Hold a phototransistor over a sight hole, so that a plasma source knows whether it is lit.

The 3 mm hole is in the flat side of a cavity block. With its centre as the datum, the block has M4 threads 12 mm above and 12 mm below it. The sensor is 5 mm across and 8.6 mm long, with a rim 5.8 mm across and 1 mm thick at its lead end. It should look straight down the hole, and its lens must not touch the block, which can reach 80 C. Stray light from inside the case should not reach it from the side. A tuner stands 9 mm to the left of the centre and a relay 7 mm to the right. The sensor's leads go straight out, away from the block. There is no load beyond the leads' pull. One per product, 150 a year.

The sensor needs a dark, straight bore at a fixed distance, and a small block gives all three. I mill it from 6061 flat bar. It is opaque and unaffected by 80 C, and a tumble finish is enough.

It is 12 mm wide, which leaves 3 mm to the tuner and 1 mm to the relay, and 34 mm long to take the two M4 screws in 4.5 mm holes. The 5.1 mm bore fits the sensor's body but stops its rim, which rests on the outer face and is glued there. With 10 mm of thickness and 7.6 mm of sensor below the rim, the lens ends 2.4 mm above the cavity block. The bore surrounds it all the way down, so light from the side stays out.

The holder is symmetrical, so it can't be fitted the wrong way round. Its corners are rounded to 2 mm.

CAD program (FreeCAD, mm):

```python
"""Detector holder."""

import FreeCAD as App
import Part
from FreeCAD import Vector

CLEAR = {3: 3.4, 4: 4.5, 6: 6.6}
SIDE_ROW = 12
HOLDER_W, HOLDER_L, HOLDER_T, HOLDER_R, HOLDER_BORE = 12, 34, 10, 2, 5.1
HOLDER_SCREWS = [(0, -SIDE_ROW), (0, SIDE_ROW)]


def holes(places, d, depth):
    return [Part.makeCylinder(d / 2, depth, Vector(x, y, 0)) for x, y in places]


holder = Part.makeBox(HOLDER_W, HOLDER_L, HOLDER_T, Vector(-HOLDER_W / 2, -HOLDER_L / 2, 0))
corners = [e for e in holder.Edges if e.BoundBox.ZLength > HOLDER_T / 2]
holder = holder.makeFillet(HOLDER_R, corners)
holder = holder.cut(Part.makeCylinder(HOLDER_BORE / 2, HOLDER_T))
holder = holder.cut(holes(HOLDER_SCREWS, CLEAR[4], HOLDER_T))

result = holder
Part.show(result)
```
